In a compact servo this compound gear turns on a 1.5 mm pin whose support is in the way: measured from the gear's underside, a fixed tower, 6.2 mm across, reaches up to 1.15, and a 3.1 mm post on it to 2.65, where the gear has to stand. A ten-tooth pinion (module 0.3, 25 degrees, shift 0.35), 9.2 mm away, drives it at 5.1:1 between −0.25 and 1.75; that pinion's own wheel, of 7.8 mm radius, turns right below this gear, with its top at −0.25, and the tower is cut away on that side to let it pass. This gear drives a 25-tooth wheel (module 0.55, shift −0.12) at 3.125:1 between 6.75 and 9.85, on that same neighbouring axis, where another pinion of 4.0 mm radius turns in between. A boss closes the space at 10.0. Stall torque on this gear is 73 mN m, for seconds, with grease and damp air.

The tower stands where a normal hub would be, so the gear becomes a hat: a wide wheel at the brim, a hollow crown over the tower and the pinion on top. The hollow is 6.9 mm across and clears the tower by over 0.3 mm. The crown's 9 mm outside passes the neighbouring pinion with almost 0.7 mm to spare.

A bore through pinion and roof alone would be about 4.5 mm long. I let a hub hang down inside the crown to the post, which gives about 7 mm. With 0.03 mm of play, the rim then tilts by only some 0.03 mm.

It is moulded in PA6 with both tooth rings in one mould half, so they run true to each other. The ratios give 51 teeth below and eight above. Three gates sit in 0.5 mm wells under the brim, so their stubs can't rub on what turns below.

The model, in build123d:

```python
"""Second gear. Its hub reaches down inside the crown and stands on the post, so that 7 mm of bore keep the wheel square."""

from math import acos, cos, pi, radians, sin, tan
from build123d import *

EDGE_R, ROOT_R = 0.4, 0.25
LEAD_IN = 0.3
STAGE_2 = (0.3, 10, 51, 0.35, -0.18, 0.04)
STAGE_3 = (0.55, 8, 25, 0.35, -0.12, 0.03)
PRESSURE_ANGLE = 25
PINION_TOOTH = (0.9, 1.2)
WHEEL_TOOTH = (1.05, 1.1)
PIN_D = 1.5
RUN_PLAY = 0.03
GEAR_GAP = 0.25
GEAR_BORE = PIN_D + RUN_PLAY
FIRST_FACE, SECOND_FACE, THIRD_FACE, OUTPUT_FACE = 0.9, 1.5, 3.1, 4.75
FIRST_Z = 20.6
SECOND_Z = FIRST_Z + FIRST_FACE + GEAR_GAP
THIRD_Z = OUTPUT_Z = SECOND_Z + SECOND_FACE + GEAR_GAP
TRAIN_TOP = OUTPUT_Z + OUTPUT_FACE + GEAR_GAP + THIRD_FACE
SECOND_H = TRAIN_TOP - SECOND_Z
HAT_D, HAT_ROOF, HOLLOW_D, HUB_D = 9.0, 1.1, 6.9, 3.4  # the second gear's crown over the tower, and the long hub inside it
HAT_H = SECOND_H - THIRD_FACE - GEAR_GAP
GATES, GATE_START, WELL_D, WELL_DRAFT = 3, 60, 2.0, 15
SECOND_GATE_RING = 5.0
WELL_DEPTH = 0.5
POST_TOP = 24.4
UP = (Align.CENTER, Align.CENTER, Align.MIN)


def level(z):
    return Plane.XY.offset(z)


def under(z):
    """The plane at height z, looking down."""
    return Plane((0, 0, z), x_dir=(1, 0, 0), z_dir=(0, 0, -1))


def lead_in(x, y, z, d, way, size=LEAD_IN):
    """Chamfers the mouth of a hole that runs from z upward (way 1) or downward (way -1)."""
    with Locations(Location((x, y, z), (0 if way > 0 else 180, 0, 0))):
        Cone(d / 2 + size, d / 2 - size, 2 * size, align=UP, mode=Mode.SUBTRACT)


def toothed(z, module, teeth, shift, backlash, tooth, phase):
    """Involute teeth with full-round roots, thinned by half the pair's backlash; phase is the first tooth's angle, in pitches."""
    addendum, dedendum = tooth
    pressure, pitch_r, step = radians(PRESSURE_ANGLE), module * teeth / 2, 2 * pi / teeth
    base_r, tip_r, root_r = pitch_r * cos(pressure), pitch_r + module * (shift + addendum), pitch_r + module * (shift - dedendum)
    foot_r = max(base_r, root_r + 0.35 * module)
    radii = [foot_r + (tip_r - foot_r) * (k / 4) ** 1.5 for k in range(5)]
    half = (pi / 2 + 2 * shift * tan(pressure) - backlash / 2 / module) / teeth + tan(pressure) - pressure
    flank = [(r, half - tan(acos(base_r / r)) + acos(base_r / r)) for r in radii]
    with BuildSketch(level(z)) as outline:
        with BuildLine():
            for k in range(teeth):
                middle = (k + phase) * step
                rising = [polar(r, middle - angle) for r, angle in flank]
                falling = [polar(r, middle + angle) for r, angle in reversed(flank)]
                Spline(rising)
                ThreePointArc(rising[-1], polar(tip_r, middle), falling[0])
                Spline(falling)
                ThreePointArc(falling[-1], polar(root_r, middle + step / 2), polar(foot_r, middle + step - flank[0][1]))
        make_face()
    return outline.sketch


def polar(r, angle):
    return r * cos(angle), r * sin(angle)


def pinion_outline(stage, z=0.0, tooth=PINION_TOOTH, phase=0.0):
    module, teeth, _, shift, _, backlash = stage
    return toothed(z, module, teeth, shift, backlash, tooth, phase)


def wheel_outline(stage, z=0.0):
    module, _, teeth, _, shift, backlash = stage
    return toothed(z, module, teeth, shift, backlash, WHEEL_TOOTH, 0 if teeth % 2 else 0.5)


def gate_wells(ring, depth):
    """Sinks the pin gates into a wheel's underside."""
    with BuildPart(mode=Mode.PRIVATE) as wells:
        with BuildSketch():
            with PolarLocations(ring, GATES, GATE_START):
                Circle(WELL_D / 2)
        extrude(amount=depth, taper=WELL_DRAFT)
        fillet(wells.edges().group_by(Axis.Z)[-1], ROOT_R)
    add(wells.part, mode=Mode.SUBTRACT)


def gear_bore(bottom, top):
    """It drops over its pin, so its lead-in is below."""
    with Locations((0, 0, bottom)):
        Cylinder(GEAR_BORE / 2, top - bottom, align=UP, mode=Mode.SUBTRACT)
    lead_in(0, 0, bottom, GEAR_BORE, 1, 0.15)


hub_end, roof = POST_TOP - SECOND_Z, HAT_H - HAT_ROOF
with BuildPart() as gear:
    extrude(wheel_outline(STAGE_2), amount=SECOND_FACE)
    with BuildSketch(level(SECOND_FACE)):
        Circle(HAT_D / 2)
    extrude(amount=HAT_H - SECOND_FACE, taper=1)
    fillet(gear.edges().group_by(Axis.Z)[-1], EDGE_R)
    extrude(pinion_outline(STAGE_3, HAT_H), amount=SECOND_H - HAT_H)
    with BuildSketch():
        Circle(HOLLOW_D / 2)
    extrude(amount=roof, taper=1, mode=Mode.SUBTRACT)
    with BuildSketch(under(roof)):
        Circle(HUB_D / 2)
    extrude(amount=roof - hub_end, taper=1)
    rings = gear.edges().filter_by(lambda edge: edge.is_closed).group_by(Axis.Z)
    fillet(rings[1] + rings[3], ROOT_R)
    gear_bore(hub_end, SECOND_H)
    gate_wells(SECOND_GATE_RING, WELL_DEPTH)

result = gear.part
```
